An 8.5 kg servo motor stands upright on the turret of a welding robot and drives a pinion that hangs down through the turret; this part carries the motor and the pinion's 40 x 68 x 15 mm ball bearing. Heights count from the turret's face, which has a Ø74 mm bore, six M6 threads on an 84 mm circle and a round seat of 118 mm. The bearing's lower side lies at 0, the pinion's upper end at 74 mm, and its set screw at 49 mm must be reached from behind with the motor in place. The motor has a 130 mm square flange, a 110 x 6 mm pilot and four M8 screws on a 145 mm circle; a bracket for hoses needs two M6 threads 72 mm apart at 72 mm height, 67 mm behind the axis. The teeth push sideways with about 415 N, 30 mm below the bearing. Make 500 a year.

Motor and bearing must share one axis, so I make a single pot with both seats bored from above in one setting. The motor face lies at 81 mm: the pilot then ends at 75, 1 mm over the pinion.

A356, sand cast round a core, suits this shape at 500 a year. The wall is 7 to 9 mm and widens upward for draft. The 16 mm floor just houses the bearing, which rests on a shoulder with a Ø62 mm opening. A 6 mm spigot centres the stand in the turret, and the six screws go down through the floor, round the bearing.

The top flange is about 136 mm square and 18 mm thick, which gives the M8 threads more than two diameters and leaves an edge deep enough for the bracket's two threads. A threaded M10 hole at 49 mm height lets a key reach the set screw; a plug shuts it against dust.

CAD program (FreeCAD, mm):

```python
"""Motor stand."""

import math
import FreeCAD as App
import Part
from FreeCAD import Vector

FRONT = Vector(1, 0, 0)
PITCH = {2.5: 0.45, 3: 0.5, 4: 0.7, 5: 0.8, 6: 1, 8: 1.25, 10: 1.5, 12: 1.75}
CLEARANCE = {2.5: 2.9, 3: 3.4, 4: 4.5, 5: 5.5, 6: 6.6, 8: 9, 12: 14}
LEAD_IN = 0.6
PRESS = 0.016  # interference of a bearing ring or pin
STOCK = 2.5  # left on castings where they are machined


def ring(r, count, start=0):
    angles = [math.radians(start + 360 * k / count) for k in range(count)]
    return [(r * math.cos(a), r * math.sin(a)) for a in angles]


def lean(height, angle):
    return abs(height) * math.tan(math.radians(angle))


def block(u0, u1, v0, v1, r, z, inset=0):
    """A closed wire round a rectangle with rounded corners, moved inward by inset."""
    u0, u1, v0, v1, r = u0 + inset, u1 - inset, v0 + inset, v1 - inset, r - inset
    centres = [(u1 - r, v1 - r), (u0 + r, v1 - r), (u0 + r, v0 + r), (u1 - r, v0 + r)]
    bends = []
    for k, (u, v) in enumerate(centres):
        angles = [math.radians(90 * k + t) for t in (0, 45, 90)]
        bends.append([Vector(u + r * math.cos(a), v + r * math.sin(a), z) for a in angles])
    edges = []
    for bend, following in zip(bends, bends[1:] + bends[:1]):
        edges.append(Part.Arc(*bend).toShape())
        edges.append(Part.LineSegment(bend[2], following[0]).toShape())
    return Part.Wire(edges)


def cylinder(d, low, high, x=0, y=0):
    return Part.makeCylinder(d / 2, high - low, Vector(x, y, low))


def lead_in(d, top):
    """The chamfer at the mouth of a fitted seat."""
    return Part.makeCone(d / 2, d / 2 + LEAD_IN, LEAD_IN, Vector(0, 0, top - LEAD_IN))


MOTOR_PILOT, MOTOR_SPOTS, MOTOR_SCREW = 110, ring(72.5, 4, 45), 8
STAND_SPIGOT, STAND_SPOTS = 74, ring(42, 6)
STAND_HIGH, STAND_FLOOR, STAND_FLANGE, STAND_SQUARE, STAND_SPIGOT_HIGH = 81, 16, 18, 136, 6
PINION_BEARING, STAND_SHOULDER = (40, 68, 15), 62  # 6008
SET_SCREW_UP = 49  # the pinion's set screw, and the window by which it is reached
GUIDE_FACE = Vector(-STAND_SQUARE / 2 + 1, 0, STAND_HIGH - STAND_FLANGE / 2)
GUIDE_SPOTS = [-36, 36]


def stand_outside():
    top, low, half = STAND_HIGH + STOCK, -STAND_SPIGOT_HIGH - STOCK, STAND_SQUARE / 2
    body = Part.makeCone(54.5, 59, top - 5 - low, Vector(0, 0, low))
    deep = STAND_FLANGE + STOCK
    flange = Part.makeLoft([
        block(-half - 1, half, -half, half, 14, top - deep, lean(deep, 2)),
        block(-half - 1, half, -half, half, 14, top),
    ], True, True)
    rim = [e for e in flange.Edges if abs(e.CenterOfMass.z - (top - deep)) < 1e-4]
    flange = flange.makeFillet(3, rim)
    return body.fuse(flange).removeSplitter()


def stand_room():
    low = STAND_FLOOR + 2
    room = Part.makeCone(48.6, 50, STAND_HIGH + STOCK - low, Vector(0, 0, low))
    return room.makeFillet(3, [e for e in room.Edges if abs(e.CenterOfMass.z - low) < 1e-4])


bearing_bore = PINION_BEARING[1] - PRESS
spigot_end = -STAND_SPIGOT_HIGH
features = [
    # motor face
    Part.makeBox(152, 152, STOCK + 1, Vector(-76, -76, STAND_HIGH)),
    # motor pilot
    cylinder(MOTOR_PILOT, STAND_HIGH - 7, STAND_HIGH),
    lead_in(MOTOR_PILOT, STAND_HIGH),
    # floor
    cylinder(96, STAND_FLOOR, STAND_FLOOR + 4),
    # pinion way
    cylinder(STAND_SHOULDER, spigot_end - 3, STAND_FLOOR),
    # bearing bore
    cylinder(bearing_bore, 0, STAND_FLOOR),
    lead_in(bearing_bore, STAND_FLOOR),
]
# J1 motor
for x, y in MOTOR_SPOTS:
    features.append(cylinder(MOTOR_SCREW, STAND_HIGH - STAND_FLANGE - 1, STAND_HIGH, x, y))
# turret screws
for x, y in STAND_SPOTS:
    features.append(cylinder(CLEARANCE[6], 0, STAND_FLOOR, x, y))
features += [
    # spigot end
    cylinder(116, spigot_end - STOCK - 1, spigot_end),
    # foot and spigot
    cylinder(116, spigot_end - 1, 0).cut(cylinder(STAND_SPIGOT - 0.04, spigot_end - 2, 1)),
    # bracket face
    Part.makeBox(3, 152, 36, GUIDE_FACE + Vector(-3, -76, -18)),
]
# wire guide bracket
for y in GUIDE_SPOTS:
    spot = GUIDE_FACE + Vector(0, y, 0)
    features.append(Part.makeCylinder(6 / 2, 11, spot, FRONT))
    features.append(Part.makeCylinder((6 - PITCH[6]) / 2, 11 + 3 * PITCH[6], spot, FRONT))
# set screw window
features.append(Part.makeCylinder(10 / 2, 9, Vector(-58, 0, SET_SCREW_UP), FRONT))

part = stand_outside().cut(stand_room())
for feature in features:
    part = part.cut(feature)

result = part
Part.show(result)
```
